This cover closes the underside of a robot vacuum cleaner below its right wheel motor and carries the pivot of the wheel's swinging arm. Measure from the robot's middle line, its centre and the floor. The cover fills the opening from 70 to 134 mm out and from 69.5 to 32.6 mm ahead, with a leg back to 21.5 mm ahead between 70 and 92.5 mm out; wherever the chassis borders it, the chassis stands 0.3 to 0.4 mm off. The skin lies 10 mm up and rises toward the rim. Over the side brush it bulges down, to 8.8 mm up at the cover's front edge; the bulge is centred 90.5 mm out and 81 mm ahead.

The arm's barrel spans 97.3 to 126.3 mm out, on a 3 x 35 mm steel pin 46.5 mm ahead and 20 mm up. The pin sees up to 26 N. The wheel well's wall, 130.5 mm out and 21 mm high there, stops the pin's outer end. At full drop the arm lands inside the cover, 8 mm behind the pin, with about 30 N. Bosses for 2.2 mm screws end 14.7 mm up at (86.7, 60) and (75.6, 28), and 18.9 mm up at (118.5, 64) and (129, 38), out and ahead. 50,000 a year.

Cover and pivot bearer can be one piece, so four screws hold the whole wheel unit. ABS, injection moulded, is stiff enough and matches the skin around it.

The plate is 3 mm thick, thinning to 2.1 mm over the side brush's bulge, and follows the curve of the underside. Two lugs stand 29.6 mm apart and give the 29 mm barrel 0.3 mm at each end. The inner lug is nearer the tyre and takes most of the load. With all 26 N on it sideways, 7 mm above the plate, its 3.6 x 7.2 mm root sees 26 × 7/(7.2 × 3.6²/6) = 12 MPa.

The pin presses into 2.97 mm bores. The inner bore is blind, so the pin can't wander inward, and both are cored from the outer side in one pull.

At each screw the plate rises in a round post to meet its boss, with 1.7 mm under the head. The heads lie sunk in wells, clear of the floor.

The part in OpenSCAD (millimetres):

```openscad
// Right wheel mount.

$fn = 96;

SHELL = 3;
WALL = 2;
DRAFT = 0.6;
CLEAR = 1.2;
HEAD = 2.35;
BELLY = 10;
CREASE_R = 130;
FRAME_R = 143.3;
FLOOR = BELLY + SHELL;
LEDGE_Z = 24.3;
FRAME_TOP = 66.5;
TOP = 75;
COAMING_Z = 21;
MOUND = [90.5, -81];
MOUND_R = 26;
MOUND_Z = 8.4;
CASE_DEEP = 10;
CASE_HIGH = CASE_DEEP + WALL;
TRACK = 205;
WHEEL_W = -11.8;  // the tyre's middle from the inner face of the arm's lid
ARM_X = TRACK / 2 - WHEEL_W;
PIVOT = [-46.5, 20];  // y, z
SLEEVE = 17;
LUG_T = 2.3;
MOUNT_SCREWS = [[[86.7, -60], FLOOR], [[75.6, -28], FLOOR], [[118.5, -64], 17.2], [[129, -38], 17.2]];  // place, seat of the head
PIVOT_IN = SLEEVE + 2.5;

MOUNT_FRONT = [[70, -63.5], [113.5, -63.5], [114, -69.5], [119.8, -69.5], [126.7, -58.5], [129.2, -50.2], [133.9, -32.6]];
MOUNT_REAR = [[92.5, -21.5], [70, -21.5, 8]];

function xy(c) = [c[0], c[1]];
function unit(v) = v / norm(v);

// The arc of radius r that rounds corner p between its neighbours a and b.
function arc(a, p, b, r) =
    let (u = unit(a - p), v = unit(b - p),
         half = acos(u * v) / 2,
         centre = p + unit(u + v) * r / sin(half),
         from = p + u * r / tan(half) - centre,
         to = p + v * r / tan(half) - centre,
         turn = (180 - 2 * half) * sign(cross(from, to)),
         start = atan2(from[1], from[0]),
         steps = max(6, ceil(abs(turn) / 4)))
    [for (i = [0 : steps]) centre + r * [cos(start + turn * i / steps), sin(start + turn * i / steps)]];

// A closed outline; a third number rounds that corner.
module poly(corners) {
    n = len(corners);
    polygon([for (i = [0 : n - 1])
        let (c = corners[i])
        each len(c) > 2
            ? arc(xy(corners[(i + n - 1) % n]), xy(c), xy(corners[(i + 1) % n]), c[2])
            : [c]]);
}

// A profile of (r, z) turned about the robot's axis, over the sector around the mount.
module frame_spun(profile)
    rotate([0, 0, -50]) rotate_extrude(angle = 45, $fn = 720) poly(profile);

// The bulge over the side brush.
module mound(inset) {
    r = MOUND_R - inset;
    z = MOUND_Z + inset;
    translate([MOUND[0], MOUND[1], 0])
        rotate_extrude($fn = 192)
            poly([[0, z], [15.5, z, 25], [r, z + 1.9], [r + 0.3, LEDGE_Z + 1], [0, LEDGE_Z + 1]]);
}

// The chassis as one solid.
module chassis() {
    frame_spun([[0, BELLY], [CREASE_R, BELLY], [FRAME_R - 0.3, 17.8], [FRAME_R, LEDGE_Z + 1],
                [FRAME_R - 0.4, FRAME_TOP], [0, FRAME_TOP]]);
    mound(0);
}

module hollow() {
    frame_spun([[0, FLOOR], [CREASE_R - 0.8, FLOOR], [FRAME_R - 3.4, 19.4, 1.5],
                [FRAME_R - 2.9, FRAME_TOP + 1], [0, FRAME_TOP + 1]]);
    mound(WALL);
}

module outline() poly(concat(MOUNT_FRONT, [[92.5, -32.6]], MOUNT_REAR));

module screw_boss(at, seat) {
    high = seat + 1.7 - (BELLY + 0.5);
    translate([at[0], at[1], BELLY + 0.5])
        cylinder(h = high, r1 = HEAD + 0.9 + high * tan(DRAFT), r2 = HEAD + 0.9);
}

module screw_hole(at, seat)
    translate([at[0], at[1], 0]) {
        cylinder(h = seat, r1 = HEAD + seat * tan(DRAFT), r2 = HEAD);
        cylinder(h = seat + 2, r = CLEAR);
    }

// A lug for the pivot pin; its faces narrow upwards by the draft.
module lug(x, thick) {
    y = PIVOT[0];
    z = PIVOT[1];
    low = BELLY + 1;
    high = z + 5;
    taper = (high - low) * tan(DRAFT);
    intersection() {
        translate([x - 1, 0, 0]) rotate([90, 0, 90]) linear_extrude(thick + 2)
            poly([[y - 3.6, BELLY], [y + 3.6, BELLY], [y + 3.4, z + 3.4, 3], [y - 3.4, z + 3.4, 3]]);
        translate([0, y + 5, 0]) rotate([90, 0, 0]) linear_extrude(10)
            polygon([[x, low], [x + thick, low], [x + thick - taper, high], [x + taper, high]]);
    }
}

// The cover under the wheel motor; its two lugs carry the arm's pivot pin.
module left_mount()
    difference() {
        intersection() {
            linear_extrude(TOP) outline();
            chassis();
            union() {
                difference() {
                    linear_extrude(COAMING_Z) outline();
                    hollow();
                }
                for (s = MOUNT_SCREWS) screw_boss(s[0], s[1]);
                lug(ARM_X - PIVOT_IN - 1.4, LUG_T + 1.3);
                lug(ARM_X + CASE_HIGH + 0.3, LUG_T);
            }
        }
        for (s = MOUNT_SCREWS) screw_hole(s[0], s[1]);
        // blind; the wheel well's wall shuts the other end
        translate([ARM_X - PIVOT_IN - 0.05, PIVOT[0], PIVOT[1]])
            rotate([90, 0, 90]) cylinder(h = PIVOT_IN + 20.05, r = 1.485);
    }

mirror([1, 0, 0]) left_mount();
```
